- Holds the rear lidar of an indoor delivery robot at scanning height above the chassis plate.
- Datum: the lidar's vertical axis at the top of the chassis plate; "inward" is toward the robot's middle.
- Lidar: 170 g, base 50 x 50, drum 56 across. Its underside must lie 51 mm above the plate. It has two M3 threads on a diagonal, at 20, 20 and -20, -20.
- Chassis: 10 mm steel, which can take M4 threads 54 mm inward of the axis, 20 to each side of the centre line.
- Two posts stand beside that place, with 68 mm between them.
- The scan must stay level; allow 0.1 degree of tilt under the lidar's weight.
- Knocks from door thresholds, dry interior. 2,000 a year.

Two levels 51 mm apart and a light load suit a single strip of 2 mm steel, laser cut and bent twice into a Z. No tool is needed at this volume. It is 60 wide, which leaves 4 mm to each post.

The foot runs inward and the shelf outward. Both M4 screws therefore stand clear of the lidar and can be driven from above. The riser's middle is 40 from the axis, outside the 28 radius of the drum.

The lidar's 1.7 N at 40 mm bends the riser with 67 N mm. Riser, foot and shelf together tilt by about 0.04 degrees, inside the allowance. At 5 g the stress is 5 x 67 / 40 = 8 MPa.

Inside bend radii equal the thickness. The part is tumbled, because leads pass close to its edges, and zinc plated.

The model, in CadQuery:

```python
"""Rear lidar bracket. x and y are taken from the lidar's axis, with +y inward; heights are from the floor, so the top of the chassis plate is at z = 80."""

import cadquery as cq

M3_CLEAR = 3.4
M4_CLEAR = 4.5
LIDAR_D = 56
LIDAR_Z = 131
CHASSIS_Z = 70
CHASSIS_T = 10
SHEET = 2
CHASSIS_TOP = CHASSIS_Z + CHASSIS_T

LIDAR_SCREWS, LIDAR_FOOT, LIDAR_FOOT_X = 20, 54, 20

riser = LIDAR_FOOT - 14
front = riser - SHEET / 2
back = riser + SHEET / 2


def bend(y, z):
    """The edge across the sheet at y and z."""
    return cq.selectors.NearestToPointSelector((0, y, z))


# the inside radius of each bend is the thickness
bracket = (
    cq.Workplane("YZ")
    .polyline([
        (LIDAR_FOOT + 8, CHASSIS_TOP),
        (front, CHASSIS_TOP),
        (front, LIDAR_Z - SHEET),
        (-LIDAR_D / 2, LIDAR_Z - SHEET),
        (-LIDAR_D / 2, LIDAR_Z),
        (back, LIDAR_Z),
        (back, CHASSIS_TOP + SHEET),
        (LIDAR_FOOT + 8, CHASSIS_TOP + SHEET),
    ])
    .close()
    .extrude((LIDAR_D + 4) / 2, both=True)
    .edges(bend(front, LIDAR_Z - SHEET) + bend(back, CHASSIS_TOP + SHEET))
    .fillet(SHEET)
    .edges(bend(front, CHASSIS_TOP) + bend(back, LIDAR_Z))
    .fillet(2 * SHEET)
)

foot_holes = (
    cq.Workplane("XY", origin=(0, 0, CHASSIS_Z))
    .pushPoints([(-LIDAR_FOOT_X, LIDAR_FOOT), (LIDAR_FOOT_X, LIDAR_FOOT)])
    .circle(M4_CLEAR / 2)
    .extrude(LIDAR_Z - CHASSIS_Z)
)
lidar_holes = (
    cq.Workplane("XY", origin=(0, 0, LIDAR_Z - 5))
    .pushPoints([(-LIDAR_SCREWS, -LIDAR_SCREWS), (LIDAR_SCREWS, LIDAR_SCREWS)])
    .circle(M3_CLEAR / 2)
    .extrude(5)
)

result = bracket.cut(foot_holes).cut(lidar_holes)
```
